A toy quadcopter of 51 g stands on four of these. Each also covers a motor from below. Datum: rotor axis, x outward, heights from the floor.

- Motor: 7 mm can at x −5.4, lower end at 4.5. It needs cooling air and must not creep down out of its press fit.
- Mount above: a 9.6 mm cylinder round the motor, lower face at 13.4. A slit for the leads, 1.5 mm wide, runs up its inboard side from there to 16.4. Two barbs at ±y, 1.8 mm wide, stand out 0.5 mm with their upper faces at 18.8.
- Two 0.6 mm leads leave the middle of the can's lower end and must reach a channel at x −15.2, height 18.6. A 3 mm screw boss at x −12.4 ends at 17.4.
- Frame: a cradle surrounds the mount from 18.8 upward, its walls 5.8 mm from the motor's axis at ±y. The leg goes on before the mount enters it.
- Rotor shaft: its 2 mm collar ends at 12.5. Keep fingers and carpet fibres off it, but let a 1.3 mm pin reach it from below.

A hard landing puts 5 N on the foot. It must go on without tools. Quantity: 800,000 a year.

The barbs call for two springy tabs, and the landings for a tough plastic: PP, injection moulded. Each tab is 0.85 mm thick and bends 0.45 mm over 5.6 mm, a strain of 1.5 × 0.85 × 0.45 / 5.6² = 1.8%.

The body is a tapering tube, 8.6 to 9.4 mm across, ending in a 3 mm foot. Its rim butts on the mount at 13.4, so landing loads go straight up the wall and not through the tabs. A ledge at 4.3 mm backs the motor with 0.2 mm to spare.

Four slots of 1.2 x 8.2 mm let air reach the can. Two slides in the mould form them together with the tabs' windows. A chute on the inboard side carries the leads under and round the screw boss. A 3.9 mm cup covers the shaft's end, with a 1.4 mm hole in its floor for the pin.

The model, in CadQuery:

```python
"""Leg."""

import math
import cadquery as cq

ROTOR_SQUARE = 66
ARM = ROTOR_SQUARE / math.sqrt(2)  # middle of the craft to a rotor axis
WALL = 0.9
DRAFT = 0.6
SLOPE = math.tan(math.radians(DRAFT))
LATCH_PLAY = 0.2  # behind every barb, so that it closes at any tolerance
MODULE = 0.3
GEAR_TEETH = 26
PINION_TEETH = 10
MOTOR_X = -MODULE * (GEAR_TEETH + PINION_TEETH) / 2
MOTOR_D = 7
MOTOR_L = 16
MOTOR_FACE = 20.5
BUSH_PROUD = 0.1
END_PLAY = 0.3
COLLAR_D = 2
COLLAR_H = 0.6
LEG_TOP = 13.4
COLLAR_TOP = LEG_TOP - BUSH_PROUD - 2 * END_PLAY / 3
MOUNT_D = 9.6
INNER_EAR_BOTTOM = 17.4
BARB_W = 1.8
BARB_TOP = 18.8
BARB_H = 1.3
CRADLE_BOTTOM = 18.8
WIRE_WAY_W = 1.4
LEG_TOP_D, LEG_END_D, LEG_END, FOOT_D = 9.4, 8.6, 2.1, 3
CUP_D, CUP_BOTTOM = 3.9, 8.7
ANVIL_WAY_D = 1.4  # a pin backs the rotor shaft through the cup while a propeller is pushed on
LEG_SLOT_AT, LEG_SLOT_W, LEG_SLOT_Z = 2.3, 1.2, (2.8, 11)
TAB_W, TAB_T, TAB_Z = 3.7, 0.85, (11.4, 20.1)


def section(*points, plane="XZ"):
    """A closed outline. A third number is the radius of the arc that leads to that point; a positive one runs clockwise."""
    outline = cq.Workplane(plane).moveTo(*points[0])
    for p in points[1:]:
        outline = outline.radiusArc(p[:2], p[2]) if len(p) > 2 else outline.lineTo(*p)
    return outline.close()


def turned(*points):
    """An outline of radii and heights, revolved about Z."""
    return section(*points).revolve(360, (0, 0), (0, 1))


def slab(width, *points, widest):
    """An outline in XZ, extruded to both sides. The sides are drafted upward and downward from the height widest."""
    half, narrow = width / 2, width / 2 - 20 * SLOPE
    sides = section((half, widest), (narrow, widest + 20), (-narrow, widest + 20), (-half, widest), (-narrow, widest - 20), (narrow, widest - 20), plane="YZ")
    return section(*points).extrude(half + 0.1, both=True).intersect(sides.extrude(ARM, both=True))


def post(d, root, tip):
    """A boss or a cored hole: d across at the height of its root, drafted toward its tip."""
    return turned((0, root), (d / 2, root), (d / 2 - abs(tip - root) * SLOPE, tip), (0, tip))


MOTOR_END = MOTOR_FACE - MOTOR_L
CHUTE_TOP = CRADLE_BOTTOM - 0.1


def leg_room():
    """Room for the motor above a ledge that backs it, the chute for its leads, and the cup under the rotor shaft."""
    bore, ledge = MOTOR_D / 2 + 0.05, MOTOR_END - LATCH_PLAY
    return (
        turned((0, WALL), (FOOT_D / 2 - 0.3, WALL), (bore - 0.57, LEG_END - 0.2), (bore - 0.52, ledge), (bore, ledge), (bore + 0.1, LEG_TOP - 0.3), (bore + 0.25, LEG_TOP), (0, LEG_TOP))
        .translate((MOTOR_X, 0, 0))
        .union(slab(WIRE_WAY_W + 0.3, (-7, 2.3), (-9.9, 4.6, 2.5), (-10, 13.1), (-14.6, 17.4), (-15.8, CHUTE_TOP), (-7, CHUTE_TOP), widest=CHUTE_TOP))
        .union(post(COLLAR_D + 0.7, LEG_TOP, COLLAR_TOP - COLLAR_H - 0.5))
        .union(post(ANVIL_WAY_D + 0.1, LEG_TOP, CUP_BOTTOM))
    )


def leg_windows(reach=MOUNT_D):
    """Cooling slots and the tabs' windows on both sides."""
    low, high = LEG_SLOT_Z
    window_h = BARB_H + 1.2
    return (
        cq.Workplane("XZ")
        .pushPoints([(MOTOR_X + x, (low + high) / 2) for x in (-LEG_SLOT_AT, LEG_SLOT_AT)])
        .slot2D(high - low, LEG_SLOT_W, 90)
        .moveTo(MOTOR_X, BARB_TOP + LATCH_PLAY - window_h / 2)
        .rect(BARB_W + 0.3, window_h)
        .extrude(reach, both=True)
    )


def make_leg():
    top, foot, face = LEG_TOP_D / 2, LEG_END_D / 2, MOUNT_D / 2 + 0.05
    chute = slab(WIRE_WAY_W + 1.9, (-7, 1.45), (-10.7, 4.6, 3.3), (-10.85, 12.7), (-15.2, 16.8), (-16.7, CHUTE_TOP), (-14.3, CHUTE_TOP), (-13.3, INNER_EAR_BOTTOM - 0.1), (-7, INNER_EAR_BOTTOM - 0.1),
                 widest=CHUTE_TOP)
    mount = turned((0, LEG_TOP), (face, LEG_TOP), (face + 10 * SLOPE, LEG_TOP + 10), (0, LEG_TOP + 10))
    leg = chute.cut(mount.translate((MOTOR_X, 0, 0)))

    shell = turned((0, 0), (FOOT_D / 2, 0), (foot - 0.5, LEG_END - 0.8), (foot, LEG_END, -1), (top, LEG_TOP), (0, LEG_TOP))
    leg = leg.union(shell.translate((MOTOR_X, 0, 0)))
    tab = slab(TAB_W, (top - 0.7, TAB_Z[0] - 0.8), (face + TAB_T, LEG_TOP - 0.4), (face + TAB_T - 0.07, TAB_Z[1]), (face + 0.35, TAB_Z[1]), (face + 0.06, TAB_Z[1] - 0.5), (face, LEG_TOP),
               (top - 0.7, LEG_TOP), widest=LEG_TOP)
    for angle in (90, 270):
        leg = leg.union(tab.rotate((0, 0, 0), (0, 0, 1), angle).translate((MOTOR_X, 0, 0)))

    cup = turned((0, CUP_BOTTOM), (1.2, CUP_BOTTOM), (1.6, CUP_BOTTOM + 0.38, -0.4), (CUP_D / 2, LEG_TOP), (0, LEG_TOP))
    return leg.union(cup).cut(leg_room()).cut(leg_windows())


result = make_leg()
```
